This is the lower rear skin of a low warehouse robot, 300 a year. It takes light bumps, and a safety scanner has to look across it.

Origin: floor, robot's centre; x aft, z up.
- Top cover's rim above: z = 212, reaching x = 432. Stay inside it.
- Scanner: axis at x = 349, y = -311, at one rear corner, viewing at z = 200. Its hood, 86 mm across, hangs down to z = 172; stay clear of it. It must see along the whole rear face.
- Base plate: rear edge at x = 405, z = 35 to 40.
- Side covers end at x = 290 above z = 122; from there their edge slopes to x = 237 at z = 10.
- M4 fixing points: x = 280, y = ±343, z = 54, on faces leaning 5° outward toward the top; and x = 346, y = ±150, z = 201, facing aft.
- Light strips, 20 mm high, sit inside both rear corners at z = 114 and must show from end and side.

A large bowed shell at 300 a year suits thermoforming: one forming tool, then routing. ABS with a 3 mm wall stands bumps and is coloured through.

The form has three levels. A bumper bows out to x = 423, inside the top cover's rim. A ledge at about z = 165 runs inward. A neck then rises to z = 211 with its face at x = 349, level with the scanner's axis, so only two low screw heads stand in the view along the rear.

The shell leaves its tool lengthwise. The sides already widen toward the front, so they release freely, and the ledge gets 3° of draft. Below z = 95 the wall steps in 4 mm and leans in 5°, which stiffens it and matches the leaning fixing faces.

Routed slots 18 mm high wrap both corners for the lights. Four 5.5 mm holes give the M4 screws play. The upper two are reached through the scan slot. The side edges follow the side covers with a 1 mm gap.

CAD program (build123d, mm):

```python
"""Rear cover."""

import functools
import math
from build123d import *

SCANNER_AT = (349, 311)
WALL = 3
DRAFT = 3
EDGE_R = 5
FORM_FOOT, HEM_Z, LEDGE_Z, NECK_Z = -12, 32, 165, 211
FRONT_X, FRONT_R, REAR_X, REAR_R, CORNER_R = -401, 1000, 423, 930, 55
FLANK_X, FLANK_Y, FLANK_R = 45, 367, 2000  # the widest place, and the bow of the sides
END_LEDGE_X = 365  # where the end covers' drafted ledge passes LEDGE_Z
NECK_FRONT, NECK_CORNER_R = -367, 40
NECK_REAR = SCANNER_AT[0]  # the rear scanner looks along the whole rear face
NECK_X, NECK_Y, NECK_R = 70, 310, 1700
NECK_CHAMFER = 417  # from the middle, along the rear diagonals
CREASE_Z, CREASE_IN, TUCK = (85, 95), 4, 5  # the step in the sides, and the degrees by which they lean in under it
REAR_SEAM = [(291, 250), (291, 122), (238, 10)]
LIGHT_Z, LIGHT_H, LIGHT_R, LIGHT_END, LIGHT_SIDE = 114, 18, 4.8, 58, (18, 21)  # the slot runs on past the corner: along the end, along the side (front, rear)
SIDE_SCREW_X, SIDE_SCREW_Z, COVER_HOLE = (-243, 280), 54, 5.5
NECK_SCREW_Z = 201  # the side and rear covers' upper screws are reached through the scan slot
PLATE = 4.76
BASE_Z = 35
FLOOR = BASE_Z + PLATE
ROOF_Z = 268  # underside of the deck plate
MAGNET_X, MAGNET, KEEPER = (-104, 150), (16, 4.5), (18, 1)  # diameter and height of the pot magnets and of the discs on the front and side covers
MAGNET_GAP = MAGNET[1] + KEEPER[1] + 0.1
HANGER_X = 170
HANGER_Y = 150
X = Vector(1, 0, 0)
Z = Vector(0, 0, 1)
SIDES = (-1, 1)
CUT = Mode.SUBTRACT


def sin(a):
    return math.sin(math.radians(a))


def cos(a):
    return math.cos(math.radians(a))


def tan(a):
    return math.tan(math.radians(a))


def heading(a):
    return Vector(cos(a), sin(a), 0)


def block(xs, ys, zs, mode=Mode.ADD):
    with Locations((sum(xs) / 2, sum(ys) / 2, sum(zs) / 2)):
        Box(*(abs(b - a) for a, b in (xs, ys, zs)), mode=mode)


def outline(plane, points, r=0):
    """A polygon with corners of radius r; a third number gives a corner its own."""
    with BuildSketch(plane) as sketch:
        with BuildLine():
            Polyline(*(p[:2] for p in points), close=True)
        make_face()
        for p in points:
            if radius := p[2] if len(p) > 2 else r:
                fillet(sketch.vertices().sort_by_distance((*p[:2], 0))[0], radius)
    return sketch.sketch


def edge_radius(r, inset):
    """The radius of a formed edge at that depth, negative in a hollow; the wall is a little fuller round it."""
    return abs(r - 0.8 * inset)


def hull_section(inset, z):
    """The lower covers in plan: four arcs and their corners."""
    with BuildSketch(Plane.XY.offset(z)) as section:
        with Locations((FRONT_X + FRONT_R, 0)):
            Circle(FRONT_R - inset)
        with Locations(Pos(REAR_X - REAR_R, 0) * Rot(0, 0, 180)):
            Circle(REAR_R - inset, mode=Mode.INTERSECT)
        for s in SIDES:
            with Locations((FLANK_X, s * (FLANK_Y - FLANK_R))):
                Circle(FLANK_R - inset, mode=Mode.INTERSECT)
        fillet([v for v in section.vertices() if abs(v.Y) > 100], CORNER_R - inset)
    return section.sketch


def neck_section(inset, z):
    """The back wall of the scan slot in plan."""
    with BuildSketch(Plane.XY.offset(z)) as section:
        with Locations(((NECK_FRONT + NECK_REAR) / 2, 0)):
            Rectangle(NECK_REAR - NECK_FRONT - 2 * inset, 2 * FLANK_Y)
        for s in SIDES:
            with Locations((NECK_X, s * (NECK_Y - NECK_R))):
                Circle(NECK_R - inset, mode=Mode.INTERSECT)
        with PolarLocations(NECK_CHAMFER - inset + 100, 2, -45, 180):
            Rectangle(200, 400, mode=CUT)
        fillet(section.vertices(), NECK_CORNER_R - inset)
    return section.sketch


def tucked(z):
    """How far the wall under the crease stands in at height z."""
    return CREASE_IN + (CREASE_Z[0] - z) * tan(TUCK)


def flank_y(x, inset=0):
    return FLANK_Y - FLANK_R + math.sqrt((FLANK_R - inset) ** 2 - (x - FLANK_X) ** 2)


def hull(inset, pull, reach, creased):
    """Bumper, ledge and neck. The ledge has draft toward pull, and passes LEDGE_Z that far out."""
    ledge = Plane(origin=pull * reach + Z * (LEDGE_Z - inset), z_dir=Z * cos(DRAFT) + pull * sin(DRAFT))
    with BuildPart() as form:
        start = CREASE_Z[1] + inset / 5 if creased else FORM_FOOT
        extrude(hull_section(inset, start), NECK_Z + 10 - start, dir=Z)
        split(bisect_by=ledge, keep=Keep.BOTTOM)
        fillet(form.faces().filter_by(GeomType.PLANE).sort_by(Axis.Z)[-1].edges(), EDGE_R + 1 - inset)
        if creased:
            loft([hull_section(inset + tucked(0), 0), hull_section(inset + CREASE_IN, CREASE_Z[0] + inset / 5), hull_section(inset, start)], ruled=True)
        extrude(neck_section(inset, LEDGE_Z - 20), 110, dir=Z)
        fillet([e for f in form.faces() for w in f.inner_wires() for e in w.edges()], edge_radius(-2, inset))  # the blend at the neck's foot
    return form.part


@functools.cache
def rear_form(inset):
    return hull(inset, X, END_LEDGE_X, True)


def seam_side(seam, shift, far):
    """What lies between a seam, moved by shift, and x = far, seen from the side."""
    line = [(x + shift, z, 14 * (0 < k < len(seam) - 1)) for k, (x, z) in enumerate(seam)]
    return outline(Plane.XZ, [*line, (far, seam[-1][1]), (far, seam[0][1])])


def corner_arc(end):
    """The right corner at that end (-1 front, 1 rear): its centre, and the headings from there at which the end and the side begin."""
    arc = max((e for e in hull_section(0, 0).edges() if abs(e.radius - CORNER_R) < 0.1), key=lambda e: end * e.center().X + e.center().Y)
    ends = sorted((arc @ 0 - arc.arc_center, arc @ 1 - arc.arc_center), key=lambda v: v.Y)
    return arc.arc_center, *(math.degrees(math.atan2(v.Y, v.X)) for v in ends)


def light_tips(end):
    """Where the right-hand slot at that end stops: its y on the end, its x on the side."""
    centre, first, last = corner_arc(end)
    return ((centre + heading(first) * CORNER_R + heading(first - end * 90) * LIGHT_END).Y,
            (centre + heading(last) * CORNER_R + heading(last + end * 90) * LIGHT_SIDE[end > 0]).X)


def light_slots(end):
    """The slots round both corners at that end."""
    y, x = light_tips(end)
    band = lambda plane, a, b: outline(plane, [(a, LIGHT_Z - LIGHT_H / 2), (b, LIGHT_Z - LIGHT_H / 2), (b, LIGHT_Z + LIGHT_H / 2), (a, LIGHT_Z + LIGHT_H / 2)], LIGHT_R)
    with BuildPart(mode=Mode.PRIVATE) as slots:
        for s in SIDES:
            extrude(band(Plane.YZ, s * y, s * 400), 440, dir=X * end)
        extrude(band(Plane.XZ, x, end * 450), 390, both=True, mode=Mode.INTERSECT)
    return slots.part


def flank_place(x, side, lean, gap=0.1):
    """On the base plate, that gap inside a cover, x looking outward."""
    inset = WALL + gap + (tucked(FLOOR) if lean else 0)
    y = flank_y(x, inset)
    return Plane(origin=(x, side * y, FLOOR), x_dir=(x - FLANK_X, side * (y - FLANK_Y + FLANK_R), 0), z_dir=Z).location


def neck_place(x, side):
    """Under the deck plate against the inside of a side cover's neck."""
    far = math.sqrt((NECK_R - WALL - 0.1) ** 2 - (x - NECK_X) ** 2)
    return Plane(origin=(x, side * (far + NECK_Y - NECK_R), ROOF_Z), x_dir=(x - NECK_X, side * far, 0), z_dir=Z).location


def upright_screw(lean, out=0):
    """On a cover bracket's upright, that far outside it."""
    return Rot(0, lean, 0) * Pos(out, 0, SIDE_SCREW_Z - FLOOR) * Rot(0, 90, 0)


CORNERS = [(a, b) for a in SIDES for b in SIDES]
FRONT_BRACKETS = [flank_place(SIDE_SCREW_X[0], s, 0) for s in SIDES]
COVER_BRACKETS = [flank_place(SIDE_SCREW_X[1], s, TUCK) for s in SIDES] + [flank_place(x, s, TUCK, MAGNET_GAP) for s in SIDES for x in MAGNET_X]
SIDE_SCREWS = [p * upright_screw(0, WALL + 0.1) for p in FRONT_BRACKETS] + [p * upright_screw(TUCK, WALL + 0.1) for p in COVER_BRACKETS[:2]]
NECK_SEATS = [neck_place(a * HANGER_X, s) for s, a in CORNERS] + [Pos(NECK_REAR - WALL - 0.1, s * HANGER_Y, ROOF_Z) for s in SIDES]
HANGER_NUT = Pos(0, 0, NECK_SCREW_Z - ROOF_Z) * Rot(0, 90, 0)
NECK_SCREWS = [p * HANGER_NUT * Pos(0, 0, WALL + 0.1) for p in NECK_SEATS]

with BuildPart() as cover:
    add(rear_form(0))
    block((0, 450), (-400, 400), (HEM_Z, NECK_Z), Mode.INTERSECT)
    extrude(seam_side(REAR_SEAM, 0, 450), 400, both=True, mode=Mode.INTERSECT)
    add(rear_form(WALL), mode=CUT)
    add(light_slots(1), mode=CUT)
    with Locations(*SIDE_SCREWS[2:], *NECK_SCREWS[4:]):
        Cylinder(COVER_HOLE / 2, 4 * WALL, mode=CUT)

result = cover.part
```
